Inside a centrifuge's plastic lid we need a part that ties everything together. Datum: rotor axis, x right, y back, z up from the bench. Its underside is at z 309.

- Hinges, below: M5 at x ±169 and ±213, y 275.
- Gas spring, below: M8 at (−249, 234), pushing up with 600 N. A separate 6 mm bar on top shares its bending.
- Two lock catches, 17 × 4 mm, hang through at (±190, −270); their heads rest on top and are welded.
- Insulated liner, below: six M4 screws at radius 264.5, every 60° from 30°.
- Plastic shell, above: eight 4.2 mm tapping screws from below, at (±252, 270), (±252, 130), (±215, −190), (±100, −272). Its inside is at x −281 and 280. In front of y −265 it leaves room only within x ±228.
- Sight window on the axis.

The deck below is at z 290. 2,500 a year.

The plate holds the hinges, locks and gas spring together, so it is steel: S235, 3 mm, laser-cut, bent and powder-coated. At 3 mm an M4 thread has just over four turns, enough for the liner's screws without nuts.

Its sides are bent down by 17 mm, which stiffens the plate from front to back. They end at z 295, 5 mm above the deck, and their outer faces at x ±278 stay about 2 to 3 mm inside the shell. In front of y −240 the plate narrows to x ±224, where the shell comes down.

The catches pass through close slots of 17.2 × 4.2 mm. These locate them for welding, and a pull on the lid goes into the plate through their heads. A 24 mm hole on the axis serves the sight window. Screws that only pass through have clearance holes: 4.5 mm for the shell, 6 mm for the hinges and 9 mm for the gas spring.

CAD program (FreeCAD, mm):

```python
"""Lid plate."""

from math import cos, radians, sin, sqrt
import FreeCAD as App
import Part
from FreeCAD import Vector

DOWN = Vector(0, 0, -1)
WEST = Vector(-1, 0, 0)
EAST = Vector(1, 0, 0)


def polar(r, angle):
    return r * cos(radians(angle)), r * sin(radians(angle))


def mirrored(*points):
    return [(side * x, y) for x, y in points for side in (-1, 1)]


LID_SCREWS = mirrored((252, 270), (252, 130), (215, -190), (100, -272))
STRUT_X = -249
PLATE_Z, PLATE_T, PLATE_X, PLATE_Y, PLATE_LIP, SIGHT_HOLE = 309, 3, 278, (-292, 289), 17, 24
PLATE_TOP = PLATE_Z + PLATE_T
PLATE_NOSE = (224, -240)
LINER_SCREW_R = 264.5
LINER_ANGLES = range(30, 360, 60)
LINER_SCREWS = [polar(LINER_SCREW_R, a) for a in LINER_ANGLES]
HINGE_X = 191
HINGE_HIGH = mirrored(*[(HINGE_X + dx, 275) for dx in (-22, 22)])
STRUT_HIGH = 234
LOCK_X = (-190, 190)
LOCK_Y = -270
LOCK_T = 4
CATCH_W = 17


def block(x0, x1, y0, y1, z0, z1):
    return Part.makeBox(x1 - x0, y1 - y0, z1 - z0, Vector(x0, y0, z0))


def drilled(d, depth, places):
    return [Part.makeCylinder(d / 2, depth, p) for p in places]


def level(points, z):
    return [Vector(x, y, z) for x, y in points]


def flange(start, end, out, way, t, height):
    """A right-angled bend of inside radius t and its leg. It leaves the sheet's outer face between start and end, toward out, and turns toward way."""
    def at(u, v):
        return start + out * u + way * v

    def bend(r):
        k = r / sqrt(2)
        return Part.Arc(at(0, 2 * t - r), at(k, 2 * t - k), at(r, 2 * t)).toShape()

    section = Part.Wire([
        bend(2 * t),
        Part.makeLine(at(2 * t, 2 * t), at(2 * t, height)),
        Part.makeLine(at(2 * t, height), at(t, height)),
        Part.makeLine(at(t, height), at(t, 2 * t)),
        bend(t),
        Part.makeLine(at(0, t), at(0, 0)),
    ])
    return Part.Face(section).extrude(end - start)


BAR_HOLES = (6, HINGE_HIGH), (9, [(STRUT_X, STRUT_HIGH)])

x, (nose, step) = PLATE_X - 2 * PLATE_T, PLATE_NOSE
plate = block(-x, x, step, PLATE_Y[1], PLATE_Z, PLATE_TOP)
parts = [block(-nose, nose, PLATE_Y[0], step, PLATE_Z, PLATE_TOP)]
for side, out in ((-x, WEST), (x, EAST)):
    parts.append(flange(Vector(side, step, PLATE_TOP), Vector(side, PLATE_Y[1], PLATE_TOP), out, DOWN, PLATE_T, PLATE_LIP))
plate = plate.multiFuse(parts).removeSplitter()

slot_x, slot_y = CATCH_W + 0.2, LOCK_T + 0.2
cuts = [Part.makeBox(slot_x, slot_y, PLATE_T, Vector(u - slot_x / 2, LOCK_Y - slot_y / 2, PLATE_Z)) for u in LOCK_X]
for d, points in ((SIGHT_HOLE, [(0, 0)]), (4.5, LID_SCREWS), (4, LINER_SCREWS), *BAR_HOLES):
    cuts += drilled(d, PLATE_T, level(points, PLATE_Z))

result = plate.cut(cuts)
Part.show(result)
```
